A toy sword's hilt is made in two halves that close round the blade, and this is one of them. Measure in mm along the sword from the hilt's lower end (s), across it (t), and up from the seam. The blade lies on the seam, 2.2 thick, starts at s = 12 and has a 3.1 hole at (17, 1.5). From s = 20.5 a spine makes it 3.8 thick. Its flanks lean 25 degrees, from t = -1.2 and 3.5 at the seam to -0.3 and 2.6 at its crest. The other half has a socket of 2.35 bore at (5.5, 1), 4 deep or more. Below the hilt a tang, 10 square when both halves are closed, is pushed 15 deep into a robot's fist with a 9.94 socket, and a child pulls it out again. Each toy has two swords, which makes 120,000 halves a year.

Pulling and twisting by a child load the blade's root, so the blade is held by shape as well as by glue. A 3 mm pin stands in its hole as far as the seam, on a 4.4 mm post whose shoulder lies 1.15 mm above the seam and leaves 0.05 mm over the blade. The mouth is cut to the blade's section, with a deeper step for the spine.

A second pin, 2.2 mm across and 4 mm long, enters the other half's socket and lines the halves up for bonding.

The half is a hollow ABS shell with 1.5 mm walls, injection moulded and parted on the seam. A solid post under the blade's pin would be nearly three times as thick as the wall, so it would leave a sink mark in the outer face and slow the moulding. Pin and post are therefore cored from the seam, 1.4 mm across and 4.5 mm deep. That leaves 0.8 mm round the core in the pin, 1.5 to 1.6 mm in the post, and the wall's 1.5 mm beyond its end. A 5 mm post would keep 1.8 mm or more round the same core, a fifth over the wall. The tang is 20 mm long, so 5 mm shows above the fist and the hilt never bottoms on it. Two holes of 3.6 mm go through its outer face.

Four ribs across the grip stand 0.9 mm proud for small fingers. A guard prong and a lanyard eye are moulded on.

CAD program (CadQuery, mm):

```python
"""Hilt left."""

import math
import cadquery as cq

THIN_WALL = 1.5
DRAFT = 1.0
RIB_DRAFT = 0.65
PIN_D = 2.2
PIN_L = 4
PIN_POST_D = 3.2
TANG = 10
TANG_L = 20
BLADE_HOLE, HILT_PIN = (17, 1.5), (5.5, 1)
HILT_OUTLINE = [(0, -8.5, 2), (0, 10.5, 2), (20, 12, 3), (27, 7, 2), (27, -5.5, 2), (14, -9, 3)]
HILT_HALF = 6


def tan(angle):
    return math.tan(math.radians(angle))


def phase(z):
    return math.atan2(z.imag, z.real)


def rect(u0, u1, v0, v1, radius=0):
    return [(u0, v0, radius), (u1, v0, radius), (u1, v1, radius), (u0, v1, radius)]


def corners(points, inset=0.0):
    """The corners of an outline moved in by inset, with radii that fit their sides."""
    ring = [complex(*p[:2]) for p in points]
    turn = math.copysign(1, sum((a.conjugate() * b).imag for a, b in zip(ring, ring[1:] + ring[:1])))
    out = []
    for point, before, here, after in zip(points, ring[-1:] + ring, ring, ring[1:] + ring[:1]):
        a, b = here - before, after - here
        bend = phase(b / a)
        moved = here + 1j * (a / abs(a) + b / abs(b)) * turn * inset / (1 + math.cos(bend))
        radius = min(point[2], 0.49 * min(abs(a), abs(b)) / math.tan(abs(bend) / 2)) if point[2:] and point[2] else 0
        out.append((moved.real, moved.imag, radius and max(radius - inset * turn * math.copysign(1, bend), 0.15)))
    return out


def sides(points, height):
    """The lines and arcs round a list of corners, at a height."""
    ring, turns = [complex(*p[:2]) for p in points], []
    for point, before, here, after in zip(points, ring[-1:] + ring, ring, ring[1:] + ring[:1]):
        a, b, radius = (here - before) / abs(here - before), (after - here) / abs(after - here), point[2]
        half_bend = abs(phase(b / a)) / 2
        lead = radius * math.tan(half_bend)
        spots = [here - a * lead, here + (b - a) / abs(b - a) * radius * (1 / math.cos(half_bend) - 1), here + b * lead] if radius else [here]
        turns.append([cq.Vector(s.real, s.imag, height) for s in spots])
    edges = []
    for turn, following in zip(turns, turns[1:] + turns[:1]):
        if len(turn) > 1:
            edges.append(cq.Edge.makeThreePointArc(*turn))
        edges.append(cq.Edge.makeLine(turn[-1], following[0]))
    return edges


def flank(a, b):
    """The plane or cone between two edges of a drafted outline."""
    start = a.startPoint()
    if a.geomType() == "LINE":
        return cq.Face.makeFromWires(cq.Wire.makePolygon([start, a.endPoint(), b.endPoint(), b.startPoint()], close=True))
    center, top = a.arcCenter(), b.arcCenter()
    if (top - center).cross(cq.Vector(0, 0, 1)).Length > 1e-6:
        return cq.Face.makeRuledSurface(a, b)
    section = cq.Face.makeFromWires(cq.Wire.makePolygon([center, start, b.startPoint(), top], close=True))
    axis = (start - center).cross(a.tangentAt(0))
    wedge = cq.Solid.revolve(section, math.degrees(a.Length() / a.radius()), center, center + axis)
    return next(f for f in wedge.Faces() if f.geomType() == "CONE")


def stack(points, levels):
    """An outline carried through levels (height, inset)."""
    rings = [sides(corners(points, inset), h) for h, inset in levels]
    ends = [cq.Face.makeFromWires(cq.Wire.assembleEdges(ring)) for ring in (rings[0], rings[-1])]
    flanks = [flank(a, b) for lower, upper in zip(rings, rings[1:]) for a, b in zip(lower, upper)]
    return cq.Workplane(obj=cq.Solid.makeSolid(cq.Shell.makeShell(ends + flanks)))


def pad(points, height, draft=DRAFT, inset=0.0, edge=0.0, past=0.0):
    """An outline, true at the parting, extruded with draft to height, where edge chamfers it; it runs on behind the parting by past."""
    rise = height - edge
    levels = [(-past, inset - past * tan(draft)), (rise, inset + rise * tan(draft))]
    if edge:
        levels.append((height, levels[1][1] + edge))
    return stack(points, levels)


def peg(at, d, h0, h1, draft=DRAFT):
    """A round peg, d across at h0, drafted toward h1."""
    return cq.Solid.makeCone(d / 2, d / 2 - (h1 - h0) * tan(draft), h1 - h0, cq.Vector(*at, h0))


def hilt_body(wall=0.0):
    """The hilt and its tang; with a wall, the room inside them."""
    past = 1.5 if wall else 0
    grip = pad(HILT_OUTLINE, HILT_HALF - wall, 3, wall, max(1.4 - 0.6 * wall, 0.2), past)
    tang = pad(rect(-TANG_L, 4, -TANG / 2, TANG / 2), TANG / 2 - wall, inset=wall, past=past)
    return grip.union(tang)


part = hilt_body()

# grip ribs
for s in (2.2, 7.2, 12.2, 17.2):
    part = part.union(pad(rect(s, s + 3.2, -6.5, 11.6 + 0.07 * s, 1), HILT_HALF + 0.9, draft=3, edge=0.9))

# guard prong
part = part.union(pad([(24, -4.3), (41, -4.3), (44, -6, 1), (40, -9, 4), (20, -9)], 2.2, draft=5, edge=0.6))

# lanyard eye
eye = cq.Workplane(obj=peg((24, -11.8), 7.6, 0, 1.6, draft=5)).cut(
    cq.Workplane(origin=(24, -11.8, -1)).circle(3.6 / 2).extrude(4)
)
part = part.union(eye).cut(hilt_body(THIN_WALL))

part = (
    part.union(peg(BLADE_HOLE, 4.4, 1.15, HILT_HALF - 1, draft=-DRAFT))
    .union(cq.Workplane().center(*BLADE_HOLE).circle(3 / 2).extrude(2))
    # cores pin and post, so that the outer face doesn't sink
    .cut(peg(BLADE_HOLE, 1.4, -0.1, HILT_HALF - THIN_WALL, draft=RIB_DRAFT))
    .cut(cq.Workplane().box(5, 8.9, 2.15, centered=False).translate((23, -3, -1)))
    .cut(cq.Workplane().box(5, 3.9, 2.95, centered=False).translate((23, -0.8, -1)))
    .cut(cq.Workplane(origin=(0, 0, 2)).pushPoints([(-12, 0), (-5.5, 0)]).circle(3.6 / 2).extrude(5))
)

# A post from the wall to the seam, whose pin enters the other half
r = PIN_D / 2
pin = (
    cq.Workplane("XZ", origin=(*HILT_PIN, 0))
    .polyline([(0, -PIN_L), (r - 0.45, -PIN_L), (r - 0.05, 0.5 - PIN_L), (r, 0), (0, 0)])
    .close()
    .revolve(360, (0, 0), (0, 1))
)
post = peg(HILT_PIN, PIN_POST_D, 0, HILT_HALF - THIN_WALL / 2, draft=-RIB_DRAFT)

result = part.union(pin.union(post))
```
